For the forearm's roll drive we need the driven belt pulley. It runs with a 30-tooth pulley on an HTD 5M belt, 9 mm wide, and must reduce the speed 1.6 times.

It sits on a hollow shaft of 49.99 mm diameter. Measured from the shaft's free end, the belt runs from 2 to 11 mm, and a 5 mm wide key with round ends lies from 8 to 20 mm, its top 27 mm from the axis. The reducer's housing begins at 31 mm. The driving pulley has its only flange on the free-end side of the belt. Shaft and pulley go in together through a 115 mm opening.

Peak torque is 5.7 Nm at up to 2,250 rpm, reversing. It must not creep along the shaft. Dry, closed housing; 400 pieces a year.

A ratio of 1.6 from 30 teeth gives 48 teeth and an outside diameter of 75.3 mm. The one flange is 80 mm across and passes the 115 mm opening. It sits on the reducer's side, opposite the other pulley's flange, so the two together keep the belt in place. The other end stays open for the groove cutter.

The pulley is turned from 6061-T6 and its grooves are milled. Aluminium will do: at 5.7 Nm the key pushes with 228 N on roughly 14 mm², or 16 MPa.

The toothed part is 11.5 mm wide for the 9 mm belt. Behind the flange a 66 mm hub, 7 mm long, reaches over the key and carries an M4 set screw. The screw bears on the key, so it stops creep without marking the shaft. Anodising hardens the teeth against belt wear. Bore and keyway are masked for it, as even a 0.01 mm layer would take up the bore's 0.01 mm of play on the shaft.

The model, in CadQuery:

```python
"""J4 pulley. z = 0 is the flange's face on the hub's side. The shaft's free end is at z = 13; the hub points down, toward the reducer."""

import math
import cadquery as cq

KEY_WIDTH, KEY_TOP, KEY_PLAY = 5, 27, 0.3  # key: width, and height of the top over the axis
BELT_PITCH = 5
PITCH_LINE = 0.57
GROOVE_DEPTH, GROOVE_ROOT, GROOVE_TIP, GROOVE_FLARE = 2.16, 1.56, 0.48, 7  # HTD 5M groove: depth, radii, and the lean of each flank
PULLEY_WIDTH = 13
PULLEY_RIM = 1.5
PULLEY_HUB = 7
TEETH, BORE, HUB = 48, 50, 66
EDGE = 0.3
SET_SCREW = 4

pulley_radius = TEETH * BELT_PITCH / (2 * math.pi) - PITCH_LINE
flange_radius = (round(2 * pulley_radius) + 5) / 2


def groove_side():
    """One side of a belt groove on +x: its bottom, both ends of the flank, and the middle and end of the rounded tip."""
    flare = math.radians(GROOVE_FLARE)
    along = cq.Vector(math.cos(flare), math.sin(flare), 0)
    across = cq.Vector(-math.sin(flare), math.cos(flare), 0)
    root = cq.Vector(pulley_radius - GROOVE_DEPTH + GROOVE_ROOT, 0, 0)
    beside = root + across * (GROOVE_ROOT + GROOVE_TIP)
    reach = math.sqrt((pulley_radius - GROOVE_TIP) ** 2 - beside.dot(across) ** 2)
    tip = beside + along * (reach - beside.dot(along))
    out = tip.normalized()
    points = [
        root - cq.Vector(GROOVE_ROOT, 0, 0),
        root + across * GROOVE_ROOT,
        tip - across * GROOVE_TIP,
        tip + (out - across).normalized() * GROOVE_TIP,
        tip + out * GROOVE_TIP,
    ]
    return [(p.x, p.y) for p in points]


def belt_groove():
    left = groove_side()
    right = [(x, -y) for x, y in left]
    end_x, end_y = left[4]
    return (
        cq.Workplane("XY", origin=(0, 0, PULLEY_RIM))
        .moveTo(*right[1])
        .threePointArc(left[0], left[1])
        .lineTo(*left[2])
        .threePointArc(left[3], left[4])
        .lineTo(end_x + 2, end_y)
        .lineTo(end_x + 2, -end_y)
        .lineTo(*right[4])
        .threePointArc(right[3], right[2])
        .close()
        .extrude(PULLEY_WIDTH)
    )


# a turned profile, with a chamfer on each corner that stands out
profile = [
    (BORE / 2 + EDGE, -PULLEY_HUB),
    (HUB / 2 - EDGE, -PULLEY_HUB),
    (HUB / 2, -PULLEY_HUB + EDGE),
    (HUB / 2, 0),
    (flange_radius - EDGE, 0),
    (flange_radius, EDGE),
    (flange_radius, PULLEY_RIM - EDGE),
    (flange_radius - EDGE, PULLEY_RIM),
    (pulley_radius, PULLEY_RIM),
    (pulley_radius, PULLEY_WIDTH - EDGE),
    (pulley_radius - EDGE, PULLEY_WIDTH),
    (BORE / 2 + EDGE, PULLEY_WIDTH),
    (BORE / 2, PULLEY_WIDTH - EDGE),
    (BORE / 2, -PULLEY_HUB + EDGE),
]
wheel = cq.Workplane("XZ").polyline(profile).close().revolve(360, (0, 0, 0), (0, 1, 0))

groove = belt_groove().val()
grooves = cq.Workplane("XY").polarArray(0, 0, 360, TEETH).eachpoint(lambda place: groove.moved(place))
wheel = wheel.cut(grooves)

keyway = cq.Workplane("XY", origin=(0, 0, -PULLEY_HUB)).box(
    KEY_TOP + KEY_PLAY, KEY_WIDTH, PULLEY_HUB + PULLEY_WIDTH, centered=(False, True, False)
)
wheel = wheel.cut(keyway)

# The hub's set screw bears on the key.
set_screw = cq.Workplane("YZ", origin=(0, 0, -PULLEY_HUB / 2)).circle(SET_SCREW / 2).extrude(HUB / 2 + 1)
wheel = wheel.cut(set_screw)

result = wheel
```
